When a sliding arm reaches the top of its stroke, a light sensor in it must be interrupted by something on a rod that stays at its height.

Take the rod's axis and the flag's seat as the datum, with x along the arm and y toward a bracket.
- Rod: 4.72 mm across, with flats 3.2 mm apart at the seat. A 5 mm spring guide screws down on top.
- A spring 7.5 mm across stands on the flag, with up to 5.7 N.
- Sensor: gap 3 mm wide, centred at x = -22.5, y = 0. At the end of the stroke its open mouth is 11 mm below the seat and its floor 14.8 mm below.
- The bracket moves with the arm. Its sheet lies from y = 7.5 to 9.8 mm and has an upright slot, 2.6 mm wide, at x = 0. It may be used to keep the rod from turning.
- The rod slides in a bush on the arm, whose head is 8 mm across. At the end of the stroke the head's top is 1 mm below the seat. While the arm is off the machine nothing holds the rod up, and the spring pushes the flag down toward the bush.
- 400 a year.

I cut this from 0.76 mm steel sheet by laser and make one bend. The sheet is thin enough to leave 1.1 mm on each side in the sensor's gap, and it is blackened.

The plate round the rod is 8.4 mm wide, enough to seat the whole spring. Its hole has the rod's two flats with 0.05 mm of play, so rod and flag turn as one. A finger 2 mm wide reaches through the bracket's slot with 0.3 mm on each side. That stops the rod turning, and so keeps the vane in line with the sensor.

Along the arm a 4 mm strip runs out to x = -22.5 and bends down 13.5 mm. At the end of the stroke the vane stands 2.5 mm deep in the gap and 1.3 mm off its floor. The arm off the machine sets that length: the flag can then sink 1 mm to the bush, and the vane stays 0.3 mm off the sensor's floor. A 14 mm vane would stand 3 mm deep but only 0.8 mm off the floor, which is 0.2 mm too little, and the spring would set it on the sensor before the flag reached the bush.

The model, in build123d:

```python
"""Lift flag."""

import math
from build123d import *

X, Y, Z = Vector(1, 0, 0), Vector(0, 1, 0), Vector(0, 0, 1)
RUN = 0.04  # off a sliding rod
FLAG_T, FLAG_R = 0.76, 0.8
GROOVE_D = 4.763
ARM_W = 15
ARM_SIDE = ARM_W / 2
BOARD_FORK_X = -6.5
POCKETS = (-65.5, 54)
KEY_PLAY = 0.05
FINGER_W = 2
BRACKET_T = 2.28
FOLLOWER_R = 70
ROD_D = GROOVE_D - RUN
ROD_FLATS = 3.2
LIFT_PLATE, LIFT_VANE = (4.2, -4.2, -4.2), (4, 13.5)  # the vane stays 0.3 off the sensor's floor when the flag rests on the bush


def outline(corners, plane=Plane.XY):
    """A sketch through corners (u, v) or (u, v, radius)."""
    with BuildSketch() as shape:
        Polygon(*[c[:2] for c in corners], align=None)
        for u, v, radius in (c for c in corners if len(c) > 2):
            fillet(shape.vertices().sort_by_distance((u, v, 0))[0], radius)
    return plane * shape.sketch


def box_corners(u0, u1, v0, v1):
    return [(u0, v0), (u1, v0), (u1, v1), (u0, v1)]


def fold(centre, first, second, along, t, r):
    """A 90 degree bend about centre, from the side `first` to the side `second`, as long as `along`."""
    with BuildSketch() as ring:
        Circle(r + t)
        Circle(r, mode=Mode.SUBTRACT)
        Rectangle(r + t, r + t, align=Align.MIN, mode=Mode.INTERSECT)
    extrude(Plane(centre, x_dir=first, z_dir=first.cross(second)) * ring.sketch, along.length, dir=along)


def keyhole(d, across):
    with BuildSketch() as hole:
        Circle(d / 2 + KEY_PLAY)
        Rectangle(2 * d, across + KEY_PLAY, mode=Mode.INTERSECT)
    return hole.sketch


plate = LIFT_PLATE
vane = LIFT_VANE
reach = POCKETS[1] + BOARD_FORK_X - FOLLOWER_R
hole = keyhole(ROD_D, ROD_FLATS)

(back, front, near), (wide, drop), way = plate, vane, math.copysign(1, reach)
far, knee, half = ARM_SIDE - 1.5, reach - way * (FLAG_T / 2 + FLAG_R), wide / 2
side, tip = way * FINGER_W / 2, ARM_SIDE + BRACKET_T
with BuildPart() as flag:
    with BuildSketch():
        add(outline([
            (back, near, 2), (front, near, 1), (front, -half, 0.5), (knee, -half), (knee, half), (front, half, 0.5), (front, far, 0.5),
            (side, far, 0.5), (side, tip, 0.5), (-side, tip, 0.5), (-side, far, 0.5), (back, far, 0.5),
        ]))
        add(hole, mode=Mode.SUBTRACT)
    extrude(amount=FLAG_T, dir=Z)
    fold((knee, -half, -FLAG_R), Z, X * way, Y * wide, FLAG_T, FLAG_R)
    extrude(outline(box_corners(-half, half, -drop, -FLAG_R), Plane.YZ.offset(knee + way * FLAG_R)), FLAG_T, dir=X * way)

result = flag.part
```
